Hose water must not get between a robot's hull and its flat, screwed-on deck (IP65). Measured from the hull's centre, the rim of bent and welded sheet reaches 173 mm to each side and 755 mm to each end, with corners cut 24 mm at 45°; its flanges turn outward along the sides, 35 mm wide from the wall, and inward at the ends, 34 mm wide, where the screws' threads are set in sealant; bends of 9 mm outer radius leave 29 and 25 mm of them flat, and the four corners where the bends meet are filled with weld and ground flush. M6 screws stand 156 mm out at −692, −558, −470, −210, −70, 210, 316, 506 and 696 mm along, and at ±50 mm across on both ends, 734 mm along; M8 screws stand 156 mm out at −378, −302, 32 and 108. Each has a washer 1.6 mm thick, 12 or 16 mm across, that sets the gap, and a 12 mm hose grommet passes on each side at 173; 20 are needed a year.

The seal must fill a 1.6 mm gap all round a rim that is bent and welded, so not quite flat. Closed-cell EPDM sponge follows such a face under light screw load and takes up no water. It is cut flat from sheet in one piece, so there is no joint to leak and no mould to pay for.

At 2.4 mm thick it is squeezed by (2.4 − 1.6) / 2.4 = 33 %. The washers stop it there, so tightening can't crush the foam. Their holes are 12.4 and 16.4 mm, 0.4 mm over the washers, which lets these sit on the metal. The frame is 32 mm wide along the sides and 34 mm at the ends, and leaves at least 6.8 mm of foam beside every washer. Along the sides its inner 3 mm lie over the flange's bend, where the gap grows to 2.1 mm and the squeeze falls to 12 %, so the foam still touches. At the ends its outer 9 mm lie over the bend, which falls away so far that the outermost 5 mm don't touch; 5.8 mm of fully squeezed foam remain outside the washers' holes there, and 6.8 mm inside. Two 12 mm holes pass the hose grommets.

The model, in build123d:

```python
"""Deck gasket. X runs across the hull from its middle, Y forward from the rear axle, which lies 460 behind the hull's centre, and Z up from the rim."""

from functools import cache
from build123d import *

WASHERS = {5: (5.3, 10, 1), 6: (6.4, 12, 1.6), 8: (8.4, 16, 1.6), 10: (10.5, 20, 2)}  # ISO 7089
DECK_FOAM = 2.4
WHEELBASE = 920
MID_Y = WHEELBASE / 2
PLATE = 3
HULL_X = 138
HULL_HALF = 755
LIP, LIP_BOLTS = 34, (100, 1468)  # width of the hull's end flanges, and their screws' spacing across and along
DECK_X = 175
BOLT_X = 156
HOSE_HOLE = 12
HOSE_Y = 633
FRONT_RAIL_BOLTS, REAR_RAIL_BOLTS, DECK_BOLTS = (776, 966, 1156), (-232, -98, -10), (250, 390, 670)
REAR_FOOT_Y = 120
FRONT_FOOT_Y = 530
FOOT_PITCH = 76
FOOT_BOLTS = [y + s * FOOT_PITCH / 2 for y in (REAR_FOOT_Y, FRONT_FOOT_Y) for s in (-1, 1)]


def corners(a, b):
    return [(i * a / 2, j * b / 2) for i in (-1, 1) for j in (-1, 1)]


def outline(points, plane=Plane.XY):
    """A polygon; a third number rounds that corner."""
    with BuildSketch(plane) as sketch:
        Polygon(*[p[:2] for p in points], align=None)
        for u, v, radius in (p for p in points if len(p) > 2):
            fillet(sketch.vertices().sort_by_distance((u, v, 0))[0], radius)
    return sketch.sketch


def rod(d, z0, z1, mode=Mode.ADD):
    with Locations((0, 0, (z0 + z1) / 2)):
        Cylinder(d / 2, abs(z1 - z0), mode=mode)


def drilled(places, d, depth):
    """Holes from each place, into the foam below it."""
    with Locations(*places):
        rod(d, 0, -depth, Mode.SUBTRACT)


def on(points, z, flip=False):
    """Places on the face at z, which looks up or, flipped, down."""
    return [Pos(x, y, z) * Rot(180 * flip, 0, 0) for x, y in points]


LIP_HOLES = [(x, y + MID_Y) for x, y in corners(*LIP_BOLTS)]
HOSE_HOLES = [(s * BOLT_X, HOSE_Y) for s in (-1, 1)]


def deck_outline(x, y, corner):
    half = [(x - corner, -y), (x, corner - y), (x, y - corner), (x - corner, y)]
    return outline([(s * u, MID_Y + s * v, 12) for s in (1, -1) for u, v in half])


DECK_HOLES = {6: [(s * BOLT_X, y) for s in (-1, 1) for y in FRONT_RAIL_BOLTS + REAR_RAIL_BOLTS + DECK_BOLTS] + LIP_HOLES, 8: [(s * BOLT_X, y) for s in (-1, 1) for y in FOOT_BOLTS]}


@cache
def make_deck_gasket():
    with BuildPart() as part:
        extrude(deck_outline(DECK_X - 2, HULL_HALF, 24), DECK_FOAM)
        extrude(deck_outline(HULL_X + PLATE, HULL_HALF - LIP, 12), DECK_FOAM, mode=Mode.SUBTRACT)
        for d, holes in DECK_HOLES.items():
            drilled(on(holes, DECK_FOAM), WASHERS[d][1] + 0.4, DECK_FOAM)
        drilled(on(HOSE_HOLES, DECK_FOAM), HOSE_HOLE, DECK_FOAM)
    return part.part


result = make_deck_gasket()
```
